A servo drive's digits and keys sit behind a small hinged door at the top of its case. The digits must be readable with the door shut.

Heights are from the ledge under the door, depths from the case's front face, x from its left side.

- Case: 48.5 mm wide. The recess runs from the ledge to the top at 32.5 mm, with its panel at depth 8 mm.
- Keys stand 1.5 mm proud of the panel.
- Hinge pins: 3 mm thick, axis at height 28.7 and depth 4.2 mm. They point outward from lugs whose outer faces are at x = 2.65 and 45.85, and end at x = 0.5 and 48. A rubber ring of 1 mm cord sits on each pin against its lug.
- A finger scoop 12 mm wide lies in the ledge's front edge at x = 30.8.
- Opens by hand to 90°, stays where it is left, and fits without tools.
- 20,000 a year.

Readable digits and snap-on eyes both suit smoke-tinted polycarbonate: clear enough for lit digits and tough enough to spring. It is moulded as a 1.5 mm front with two 1.5 mm cheeks.

Each cheek has a 3.3 mm eye, open to the rear through a 2.65 mm throat. The 3 mm pin must force this by 0.35 mm, so a curved slit frees a 1 mm jaw below the eye. Between cheek and lug there is 0.75 mm for the 1 mm rubber ring, and its squeeze holds the door at any angle.

The cheeks' upper rear corners are rounded to stay within about 3.5 mm of the hinge axis. The panel is 3.8 mm behind that axis, so they swing clear. The front's top edge is also 3.8 mm above the axis and meets the panel at 90°, which makes the stop.

A lens-shaped tab, 12 mm wide, stands 1.8 mm forward over the scoop for a fingertip.

The model, in CadQuery:

```python
"""Display cover: x from the case's left side, y back from its front face, z up from its underside, so the ledge is at z = 131.5."""

from math import radians, sin, cos
import cadquery as cq

CASE_W, CASE_H = 48.5, 164
LEDGE_Z, PANEL_Y = 131.5, 8
PIVOT_Y = 4.2
PIVOT_Z = 160.2
EYE_D = 3.3
THROAT_W = 2.65
JAW_T = 1
SLIT_W = 0.8
FLAP_T, FLAP_IN, FLAP_GAP, NAIL_X, NAIL_L, NAIL_R = 1.5, 0.4, 0.3, 30.8, 12, 1.8


def at_x(x):
    """Sketch in y and z."""
    return cq.Workplane("YZ", origin=(x, 0, 0))


def around_pivot(r, angle):
    return (PIVOT_Y + r * cos(radians(angle)), PIVOT_Z + r * sin(radians(angle)))


def nail_lens(z):
    """The lens of the finger tab, and of the scoop under it."""
    return (
        cq.Workplane(cq.Plane(origin=(NAIL_X, 0, z), xDir=(1, 0, 0), normal=(0, -1, 1)))
        .moveTo(NAIL_L / 2, 0.3)
        .threePointArc((0, NAIL_R), (-NAIL_L / 2, 0.3))
        .lineTo(-NAIL_L / 2, 0)
        .lineTo(NAIL_L / 2, 0)
        .close()
        .revolve(360, (0, 0), (1, 0))
    )


foot, rear, throat_y = LEDGE_Z + FLAP_GAP, PANEL_Y - FLAP_GAP, PIVOT_Y + EYE_D / 3
width = CASE_W - 2 * FLAP_IN

body = (
    at_x(FLAP_IN)
    .polyline([(0, foot), (PANEL_Y, foot + 0.2), (PANEL_Y, foot + 6), (rear, foot + 7),
               (rear, CASE_H - 0.4), (FLAP_T, CASE_H - 0.2), (FLAP_T, CASE_H), (0, CASE_H)])
    .close()
    .extrude(width)
    .edges(cq.selectors.NearestToPointSelector((CASE_W / 2, rear, CASE_H - 0.4)))
    .fillet(3.4)
)

# eyes that snap over the pivots
eyes = at_x(FLAP_IN).center(PIVOT_Y, PIVOT_Z).circle(EYE_D / 2).extrude(width)
mouth = [(PIVOT_Y, THROAT_W / 2), (throat_y, THROAT_W / 2), (PANEL_Y, EYE_D / 2 + 0.1)]
mouths = (
    at_x(FLAP_IN)
    .polyline([(y, PIVOT_Z + s * v) for s in (-1, 1) for y, v in mouth[::s]])
    .close()
    .extrude(width)
)

# a slit lets the lower jaw spring
slit_in = EYE_D / 2 + JAW_T
slit_out = slit_in + SLIT_W
start, end = 227, 227 + 113
middle = (start + end) / 2
slits = (
    at_x(FLAP_IN)
    .moveTo(*around_pivot(slit_out, start))
    .threePointArc(around_pivot(slit_out, middle), around_pivot(slit_out, end))
    .tangentArcPoint(around_pivot(slit_in, end), relative=False)
    .threePointArc(around_pivot(slit_in, middle), around_pivot(slit_in, start))
    .tangentArcPoint(around_pivot(slit_out, start), relative=False)
    .close()
    .extrude(width)
)
body = body.cut(eyes).cut(mouths).cut(slits)

left, right, lean = FLAP_IN, CASE_W - FLAP_IN, 0.1
walls = (
    cq.Workplane("XY", origin=(0, 0, foot))
    .polyline([(left, 0), (right, 0), (right - lean, PANEL_Y + 1), (right - FLAP_T + lean, PANEL_Y + 1), (right - FLAP_T, FLAP_T),
               (left + FLAP_T, FLAP_T), (left + FLAP_T - lean, PANEL_Y + 1), (left + lean, PANEL_Y + 1)])
    .close()
    .extrude(CASE_H - foot)
)

tab = (
    nail_lens(foot + 0.1)
    .split(cq.Face.makePlane(2 * CASE_W, 2 * CASE_W, (NAIL_X, 0, foot), (0, 0, 1)))
    .solids(">Z")
    .split(cq.Face.makePlane(2 * CASE_W, 2 * CASE_W, (NAIL_X, 0.8, foot), (0, -1, 0)))
    .solids("<Y")
)

result = body.intersect(walls).union(tab)
```
